A flat heater must be held against the underside of a hotplate while its heat is kept from the parts below. This piece does both. Positions are from the plate's centre.

- It fills a 3 mm gap between a metal pressure plate above and a steel tray below, both 112 mm square with 7 mm corners.
- It should push the pressure plate up with 30 to 80 N, spread evenly, and keep doing so through years of heating.
- Ceramic beads 10.4 mm across stand at (-46, 22) and (46, -22).
- Temperature switches with 18 mm rims, each on its spring, pass at (0, ±42). A 7 mm earth stud passes at (-48, 46).
- Heater side up to 400 °C; no smoke or smell.
- Yearly need: 20,000.

One piece can be spring and insulation if it is a felt that stands the heat. I choose needled alkaline earth silicate wool without binder: there is nothing in it to burn off, and it is good to 1000 °C. The order names this wool, because "ceramic fibre" alone could bring the ordinary aluminosilicate kind. Dust of that kind may cause cancer when breathed, and cutting and fitting 20,000 pads a year raises dust.

The sheet is 4 mm thick when free, so the 3 mm gap squeezes it by a quarter. I estimate that gives about 50 N. Over some 11,700 mm² of felt this is only 4 kPa, gentle and even, where separate metal springs would press at points. How much force is left after long heating has to be tested.

The outline matches its neighbours at 112 mm square. Holes of 12 mm clear the beads, 18.6 mm the switches and 7.6 mm the earth stud. A steel-rule die cuts everything at once, and felt asks for nothing finer.

CAD program (CadQuery, mm):

```python
"""Thermal pad."""

import cadquery as cq

LAYER, LAYER_R = 112, 7  # pressure plate, pad and tray
PAD_T = 4  # needled alkaline earth silicate wool without binder, drawn free
LEADS = [(-46, 22), (46, -22)]
TERMINAL_D = 3
SENSORS = [(0, 42), (0, -42)]
SENSOR_RIM = (18, 0.6)
PAN_EARTH_AT, PAN_EARTH = (-48, 46), (7, 10)  # a tapped stud, welded under the hotplate


def square(size):
    """Length, width and corner radius of a sheet that follows the hotplate's outline."""
    return size, size, LAYER_R + (size - LAYER) / 2


PAN_EARTH_HOLE = (PAN_EARTH[0] + 0.6, [PAN_EARTH_AT])
STACK_HOLES = [(SENSOR_RIM[0] + 0.6, SENSORS), PAN_EARTH_HOLE]
PLATE_HOLES = [(TERMINAL_D + 9, LEADS), *STACK_HOLES]  # 12 mm at the beads, as in the pressure plate, whose metal must stay well away from the live 3 mm heater terminals inside them
thickness = PAD_T
holes = PLATE_HOLES
size = LAYER

length, width, radius = square(size)
sheet = (
    cq.Workplane("XY")
    .box(length, width, thickness, centered=(True, True, False))
    .edges("|Z")
    .fillet(radius)
)
for d, places in holes:
    sheet = sheet.faces(">Z").workplane(origin=(0, 0, 0)).pushPoints(places).hole(d)

result = sheet
```
